This is the right-hand cheek of the cover over a router carriage's motors. It closes the end of a bent sheet roof, stays with the roof when the cover lifts off, and carries the moving end of a cable chain.

Measure forward from the rear edge of the carriage's shelf, and up from its top. The roof's outer line runs through (−2, −18), (−2, 355), (93, 355), (121, 335), (334, 335), (373, 309) and (373, 208). A moving cover passes at 376 forward. The Z motor's plate has its top at 145 up and reaches back to 278 forward, as does the carriage plate below it.

The shelf takes M5 screws in its side at 38 and 253 forward, 10 down. The chain's centre is at (45, 242). Its opening is 50 wide and 42 high, with M5 screws 33 above and below centre. Allow 50 N from the chain. Sixty a year, in wood dust.

The cheek is flat, because the roof has all the bends. It is laser-cut from 1.5 mm DC01 sheet, welded to the roof and powder coated. Its upper edge follows the roof's outer line, so the joint closes all along, and its corners are rounded to 3 mm.

At the front the sheet stops 147 mm up, 2 mm above the motor plate. Behind the carriage plate it drops to 18 mm below the shelf's top, far enough to take two 5.5 mm holes for the shelf's screws. The front edge, at 373 mm, leaves 3 mm to the moving cover.

The cables come through a 50 × 42 mm window that matches the chain's own opening, with 3 mm corner radii. A 1.5 mm sheet is too thin for an M5 thread, so the chain's two screws get 6.4 mm holes for clinch nuts, 66 mm apart.

The part in build123d (millimetres):

```python
"""Carriage cover right.

x is measured from the middle of the sheet. y and z are the machine's: the shelf's rear edge
is at y = -112 and its top at z = 1270; forward is -y.
"""

from build123d import *

UP = (0, 0, 1)
RIGHT = (1, 0, 0)
BACK = (0, 1, 0)
CUT = Mode.SUBTRACT
CLEAR = {3: 3.4, 4: 4.5, 5: 5.5, 6: 6.6, 8: 9, 10: 11}  # ISO 273, medium
CLINCH_HOLE = 6.4


def grid(xs, ys, zs):
    """Every point with these coordinates; a single number stands for a list of one."""
    xs, ys, zs = (v if isinstance(v, (list, tuple)) else [v] for v in (xs, ys, zs))
    return [(x, y, z) for x in xs for y in ys for z in zs]


def both(value, middle=0):
    return [middle - value, middle + value]


Z_TRAVEL = 260
TABLE_Z = 700
RAIL_20 = dict(w=20, h=17.5, m=5, hole=6, sink=8.5, block_w=44, block_h=30, block_l=77.5, along=36, across=32, tap=6)
RACK_FACE = 22
RACK_DROP = 30  # from the shelf's top down to the gear rack on the beam
THIN, SHEET = 1.5, 2
PLATE_T = 20
BEAM_TUBE = (150, 250, 8, 12)
BEAM_Y = -275
BEAM_BOTTOM = TABLE_Z + Z_TRAVEL
BEAM_TOP = BEAM_BOTTOM + BEAM_TUBE[1]
BEAM_FRONT, BEAM_REAR = both(BEAM_TUBE[0] / 2, BEAM_Y)
X_SEAT = (10, 25)
X_RAIL_Y = BEAM_FRONT - X_SEAT[0]
X_RACK_SEAT = (25, 8)
CARRIAGE_Y = X_RAIL_Y - RAIL_20["block_h"]
CARRIAGE_Z = (BEAM_BOTTOM, 1395)
X_BOX_Z = BEAM_TOP + X_RACK_SEAT[1] + RACK_FACE + RACK_DROP
X_SHELF_BACK = -112
X_SHELF_COVER_Y = [-365, -150]
Z_MOTOR_Z = CARRIAGE_Z[1] + PLATE_T
HOOD_ROOF = [(-485, 1478), (-485, 1579), (-446, 1605), (-233, 1605), (-205, 1625), (X_SHELF_BACK + SHEET, 1625), (X_SHELF_BACK + SHEET, 1252)]
COVER_LUGS = [(-476, 1525), (-330, 1596), (X_SHELF_BACK - 7, 1560)]
X_CHAIN = dict(pitch=70, w=70, h=48, t=5, links=17, r=100, button=(20, 10))
CHAIN_EAR = 9
X_CHAIN_Y = -157
X_CHAIN_Z = 1512


def rods(points, way, d, length, mode=Mode.ADD):
    with Locations(*[Plane(p, z_dir=way) for p in points]):
        Cylinder(d / 2, length, align=(Align.CENTER, Align.CENTER, Align.MIN), mode=mode)


def holes(points, way, d, depth):
    rods(points, way, d, depth, CUT)


def across(axis, value):
    """The plane square to an axis, with the other two axes in their order; its normal is +x, -y or +z."""
    return {"x": Plane.YZ.offset(value), "y": Plane.XZ.offset(-value), "z": Plane.XY.offset(value)}[axis]


def prism(axis, span, corners, radius=0, mode=Mode.ADD):
    with BuildSketch(across(axis, span[0])) as outline:
        Polygon(*corners, align=None)
        if radius:
            fillet(outline.vertices(), radius)
    extrude(outline.sketch, span[1] - span[0], dir={"x": RIGHT, "y": BACK, "z": UP}[axis], mode=mode)


def slab(axis, span, size, radius, middles=((0, 0),), mode=Mode.ADD):
    """Rounded rectangles, drawn across an axis and extruded along it."""
    with BuildSketch(across(axis, span[0])) as outline:
        with Locations(*middles):
            RectangleRounded(*size, radius)
    extrude(outline.sketch, span[1] - span[0], dir={"x": RIGHT, "y": BACK, "z": UP}[axis], mode=mode)


def chain_window(chain):
    return chain["w"] - 4 * chain["t"], chain["h"] - 6


def x_end_screws(x):
    return grid(x, X_CHAIN_Y, both(X_CHAIN["h"] / 2 + CHAIN_EAR, X_CHAIN_Z))


chain = True

front, low = HOOD_ROOF[0][0], HOOD_ROOF[-1][1]
with BuildPart() as side:
    prism("x", both(THIN / 2), [(front, Z_MOTOR_Z + 2), *HOOD_ROOF[1:], (CARRIAGE_Y, low), (CARRIAGE_Y, Z_MOTOR_Z + 2)], 2 * THIN)
    holes(grid(-THIN / 2, X_SHELF_COVER_Y, X_BOX_Z - PLATE_T / 2), RIGHT, CLEAR[5], THIN)
    if chain:
        slab("x", both(THIN / 2), chain_window(X_CHAIN), 3, [(X_CHAIN_Y, X_CHAIN_Z)], CUT)
        holes(x_end_screws(-THIN / 2), RIGHT, CLINCH_HOLE, THIN)
    else:
        holes([(-THIN / 2, *p) for p in COVER_LUGS], RIGHT, CLEAR[5], THIN)

result = side.part
```
